This piece joins a toy robot's arm to its torso and gives the arm two motions: a powered swing and a sideways lift by hand, 0 to 60°. The two axes cross; distances run inward from that point.

- Torso: split bores of 21.25 mm in ribs at 27 to 28.3 and 30.7 to 32; its wall's inner face is at about 24.
- Crank: a plate at 32.8 with two V ridges, 1.2 high, 8 to 10.3 mm from the swing axis. Its 17.35 mm spigot is 2.8 long, and its 11.4 mm cup reaches in to 23.7. A spring in the cup pulls it on with 15 N, against a washer-head 2.6 mm tapping screw seated at 34.5.
- Arm shells: a chamber 39.5 across and 15.1 wide, a central tube of about 8 mm, and a 30 N wave washer, 21.6 x 17.8, on one side. Stop lugs 11.1 to 17.5 mm from the axis span 24° each side of straight down.

The arm needs 0.04 N·m to stay up. 200,000 a year.

Both motions rub on this piece, so it is moulded in acetal, which runs dry against ABS and steel.

The swing side is a 21 mm journal. A 25 mm flange on it lies between the torso's rib and wall and is trapped when the torso closes. The journal is hollow for the crank's cup, and a boss inside takes the spring's screw. Two V grooves in its end mate with the crank's ridges. They pass on the swing, and slip at about 0.12 N·m, before friction, if someone holds the arm. A slide forms this hollow. The grooves are cut to 11 mm from the swing axis, so that they run out through the journal's side. Cut just clear of the ridges, to 10.48 mm, they would leave a film of 0.02 mm there, too thin to mould.

The lift side is a drum, 39 mm across and 14.6 wide, on a 1.6 mm web. Thrust rings on both faces take the washer's 30 N. Even at a friction of 0.1 that holds 2 × 0.1 × 30 × 9.85 mm = 0.06 N·m. A spigot centres the washer. Ribs on both sides of the web meet the arm's lugs at 0 and 60°.

The model, in CadQuery:

```python
"""Shoulder hub. The two axes cross at (74, 0, 299): the swing axis runs along x, the lift axis along y. Inward is -x, down is -z."""

import math
import cadquery as cq

WALL = 1.6
PIN_DRAFT = 0.6  # bosses, wells and ribs
PLAY = 0.25  # running fits, on the diameter
SCREW_D = 2.6
PILOT_D = 2.1
BOSS_D = 5.4
TUBE_D = 7.6
SHOULDER_X, SHOULDER_Z = 74, 299


def slope(angle):
    return math.tan(math.radians(angle))


def turned(axis, point, *profile):
    """A body of revolution about a line along x or y through point. The profile lists (diameter, place) from end to end."""
    if axis == "x":
        plane = cq.Plane((0, point[0], point[1]), (1, 0, 0), (0, -0.8, 0.6))
    else:
        plane = cq.Plane((point[0], 0, point[1]), (0, 1, 0), (0.8, 0, -0.6))
    corners = [(profile[0][1], 0), *((place, d / 2) for d, place in profile), (profile[-1][1], 0)]
    return cq.Workplane(plane).polyline(corners).close().revolve(360, (0, 0, 0), (1, 0, 0))


def post(axis, point, d, tip, root, draft=PIN_DRAFT):
    """A boss or core pin: d across at its tip, growing towards its root."""
    return turned(axis, point, (d, tip), (d + 2 * abs(root - tip) * slope(draft), root))


def prism(workplane, length, width, depth, draft, grow=0):
    """A drafted block: length by width, moved out by grow, at its tip on the workplane; it widens towards its root at depth."""
    root = grow + abs(depth) * slope(draft)
    return (
        workplane.rect(length + 2 * grow, width + 2 * grow)
        .workplane(offset=depth)
        .rect(length + 2 * root, width + 2 * root)
        .loft(ruled=True)
    )


SHOULDER_WASHER = (21.6, 17.8, 0.3, 1.2)


def pilot(axis, point, mouth, end):
    return turned(axis, point, (SCREW_D, mouth), (PILOT_D, mouth + 0.4), (PILOT_D - 2 * (end - mouth) * slope(PIN_DRAFT), end))


HUB_D, HUB_END, HUB_FLANGE_X = 21, 52.1, 47.2  # the shoulder's journal
SHOULDER = (SHOULDER_X, SHOULDER_Z)
HUB_DRUM_D = 39
HUB_HALF = 7.3
ARM_SCREWS = [(SHOULDER, -9.5), ((79, 274.5), 0)]
LIFT = 60
LIFT_STOP = (11.1, 17.5, 2.2, 24)
STOP_TIP, STOP_RIB = 1.1, 1.6
CRANK_X = 38.8
CRANK_T = 2.4
HUB_BOSS_END = 39.5


def stop_ribs(centre, stop, start, end, face):
    """The drum's ribs, on both sides of its web, that the lugs meet at start and at end."""
    r0, r1, _, half = stop
    inner, outer = r0 - 1.2, r1 + 1
    grow = (STOP_TIP - face) * slope(PIN_DRAFT) - 0.02
    ribs = []
    for s in (1, -1):
        for angle, thick in ((start - half, -STOP_RIB), (end + half, STOP_RIB)):
            tip = (
                cq.Workplane("XZ", origin=(centre[0], s * face, centre[1]))
                .transformed(rotate=(0, 0, angle - 90))
                .center((inner + outer) / 2, thick / 2)
            )
            ribs.append(prism(tip, outer - inner, STOP_RIB, s * face, PIN_DRAFT, grow))
    return ribs


def friction_wheel(axis, centre, d, half, meet, washer, stop, start, end):
    """A drum with a web and a hub for the screw's tube; on each side the stop ribs, and a thrust ring with a spigot that centres the wave washer."""
    face, (outside, inside, _, high) = half - 0.3, washer
    tube = TUBE_D + PLAY + 2 * (abs(meet) + face) * slope(PIN_DRAFT)
    wheel = turned(axis, centre, (d - 0.3, -half), (d, 0), (d - 0.3, half))
    for s in (1, -1):
        wheel = (
            wheel.cut(post(axis, centre, d - 3.2, s * WALL / 2, s * 12))
            .union(turned(axis, centre, (outside - 0.15, 0), (outside - 0.3, s * face), (inside - 0.25, s * face), (inside - 0.3, s * (face + high - 0.3)), (inside - 0.8, s * (face + high + 0.1))))
            .cut(post(axis, centre, inside - 2.6, s * WALL / 2, s * 12))  # a wide ring stands apart from the hub
            .union(post(axis, centre, tube + 2.1, s * (face - 2), 0, 1))
        )
    for rib in stop_ribs(centre, stop, start, end, face - 0.2):
        wheel = wheel.union(rib)
    return wheel.cut(turned(axis, centre, (tube + 0.5, 2 - face), (tube + 0.1, 2.4 - face), (tube - 0.05, 0), (tube + 0.1, face - 2.4), (tube + 0.5, face - 2)))


def detent(x, grow=0):
    """Two V ridges that pass the crank's torque to the hub, and give way when the arm is forced. Grown, they cut the hub's grooves, which run out through the journal's side."""
    return [
        cq.Workplane("XZ", origin=(x, s * 8, SHOULDER_Z))
        .polyline([(-0.5, -2 - grow), (1.2 + grow, 0), (-0.5, 2 + grow)])
        .close()
        .extrude(-s * (3 if grow else 2.3))
        for s in (1, -1)
    ]


def hub_bore():
    centre, face = (0, SHOULDER_Z), CRANK_X + CRANK_T
    return post("x", centre, HUB_D - 3.6, HUB_END - WALL, face - 1)


centre, face = (0, SHOULDER_Z), CRANK_X + CRANK_T
hub = friction_wheel("y", SHOULDER, HUB_DRUM_D, HUB_HALF, ARM_SCREWS[0][1], SHOULDER_WASHER, LIFT_STOP, 0, LIFT)
for s in (1, -1):
    x0, x1, tip = HUB_END - 1, SHOULDER_X - 15.5, s * (HUB_HALF - 0.1)
    neck = prism(cq.Workplane("XZ", origin=((x0 + x1) / 2, tip, SHOULDER_Z)), x1 - x0, 2 * 7.4, tip, 1)
    hub = hub.union(neck.cut(post("y", SHOULDER, HUB_DRUM_D - 1.5, -12, 12, 0)))
    x0, x1, tip = HUB_END + 0.3, SHOULDER_X - 14, s * WALL / 2
    hub = hub.cut(prism(cq.Workplane("XZ", origin=((x0 + x1) / 2, tip, SHOULDER_Z)), x1 - x0, 2 * 5.6, tip - s * 9, 1))

hub = hub.union(turned("x", centre, (HUB_D, face), (HUB_D, HUB_FLANGE_X), (HUB_D + 4, HUB_FLANGE_X + 0.1), (HUB_D + 4, HUB_FLANGE_X + 1.5), (HUB_D, HUB_FLANGE_X + 1.6), (HUB_D, HUB_END - 0.2), (0.2, HUB_END)))
for tool in (hub_bore(), *detent(face, 0.02)):
    hub = hub.cut(tool)
hub = hub.union(post("x", centre, BOSS_D, HUB_BOSS_END, HUB_END - WALL))
hub = hub.cut(pilot("x", centre, HUB_BOSS_END, HUB_END - WALL - 1))

result = hub
```
